The fixed member of a hand-held vernier caliper guides a moving jaw and carries the main scale. Measure x from the fixed measuring face towards the tail, and y up from the lower guide edge.

1. Slider and feed carriage fill x = 1.5 to 107 when closed, and travel 280 mm further. Their channel is 4.53 mm thick with small corner radii and needs 0.03 mm of play. A spring strip bears on the top edge at y = 22.
2. A scale strip, 419 × 16.8 × 0.4 mm, sits in front on 0.05 mm of adhesive, 0.05 mm below the surface that the slider's lips touch.
3. An M2.5 × 3 screw with a 5 mm head stops the carriage from behind.
4. The opposing jaw's face spans y = -24 to -90. Closed, the last 10 mm of both jaws form a 10 mm cylinder for bores.
5. Load: 10 N at y = -85.
6. Coolant; faces of 45 HRC or more. Only grinding is possible after hardening.
7. 2,000 a year.

Hard faces in coolant call for stainless 420, hardened to 53 HRC. At 2,000 a year I laser-cut the blank, mill and drill it soft, then harden and grind.

The 4.53 mm channel less its play gives a 4.5 mm beam. Chamfers of 0.35 mm clear the channel's corners. A recess 17 mm wide and 0.5 mm deep takes strip, adhesive and the 0.05 mm step, and leaves 2.5 mm lands for the lips.

The carriage ends its travel at x = 387, so the stop hole is at 389.5 and the tail at 398. With the 22 mm jaw, that makes 420 mm.

The jaw is 3.8 mm thick. A relief 1.5 mm wide and 24 mm long lets the grinding wheel run out at its root. The nib has a 5 mm radius and a 1.5 mm notch for the wheel, which leaves 8.5 mm of face and a neck 4.25 mm wide: 10 × 4.25 / 11.4 = 3.7 MPa.

The part in CadQuery (millimetres):

```python
"""Beam."""

import cadquery as cq

JAW_L, JAW_W = 90, 22
JAW_T = 3.8
TAPER_Y, TAPER_R, SHOULDER_W = -46.5, 50, 7
NIB_R, NIB_L = 5, 10  # ISO 3599 nibs for inside sizes, 10 across the pair
SHOULDER_Y = NIB_L - JAW_L
NOTCH = 1.5  # wheel run-out under the nib's shoulder
RELIEF_W, RELIEF_L, RELIEF_R = 1.5, 24, 1  # wheel run-out at each jaw's root
LENGTH, BEAM_W, LAND = 420, 22, 2.5
BEAM_T = 4.5
PANEL_W = BEAM_W - 2 * LAND
BEAM_CHAMFER = (BEAM_T - JAW_T) / 2  # clears what the wheel leaves in the corners of the channels
STRIP_T = 0.4
BOND = 0.05
RECESS = 0.05
SCALE_Z = BEAM_T / 2 - RECESS
FLOOR_Z = SCALE_Z - STRIP_T - BOND
SLIDER_L = 81
SLIDER_END = RELIEF_W + SLIDER_L
CARRIAGE_L, GAP = 24, 0.5
CARRIAGE_X = SLIDER_END + GAP + CARRIAGE_L / 2
STROKE = 280
STOP_D = 2.5
STOP_HEAD_D = 5
STOP_X, STOP_Y = CARRIAGE_X + CARRIAGE_L / 2 + STROKE + STOP_HEAD_D / 2, BEAM_W / 2


def jaw_outline():
    """The moving jaw, up to the guide edge; the fixed jaw is its mirror image."""
    return (
        cq.Workplane("XY")
        .moveTo(JAW_W, TAPER_Y)
        .lineTo(JAW_W, 0)
        .lineTo(RELIEF_W, 0)
        .lineTo(RELIEF_W, -RELIEF_L + RELIEF_R)
        .tangentArcPoint((RELIEF_W - RELIEF_R, -RELIEF_L), relative=False)
        .lineTo(0, -RELIEF_L)
        .lineTo(0, -JAW_L)
        .lineTo(NIB_R, -JAW_L)
        .lineTo(NIB_R, SHOULDER_Y - NOTCH)
        .threePointArc((NIB_R - NOTCH / 2, SHOULDER_Y - NOTCH / 2), (NIB_R, SHOULDER_Y))
        .lineTo(SHOULDER_W, SHOULDER_Y)
        .radiusArc((JAW_W, TAPER_Y), TAPER_R)
        .close()
    )


def nib_ring():
    """What the wheel takes off round the nibs."""
    return (
        cq.Workplane("XY")
        .moveTo(NIB_R, -JAW_L)
        .rect(NIB_R, NIB_L - NOTCH / 2, centered=False)
        .revolve(360, (0, 0, 0), (0, 1, 0))
    )


panel = cq.Workplane("XY").box(LENGTH, PANEL_W, BEAM_T, centered=(False, True, False))
jaw = jaw_outline().extrude(JAW_T / 2, both=True).mirror("YZ")
stop_hole = (
    cq.Workplane("XY")
    .center(STOP_X, STOP_Y)
    .circle(STOP_D / 2)
    .extrude(BEAM_T, both=True)
)

beam = (
    cq.Workplane("XY")
    .box(LENGTH, BEAM_W, BEAM_T, centered=(False, False, True))
    .edges("|X")
    .chamfer(BEAM_CHAMFER)
    .translate((-JAW_W, 0, 0))
    .cut(panel.translate((-JAW_W, BEAM_W / 2, FLOOR_Z)))
    .union(jaw)
    .cut(nib_ring())
    .cut(stop_hole)
)

result = beam
```
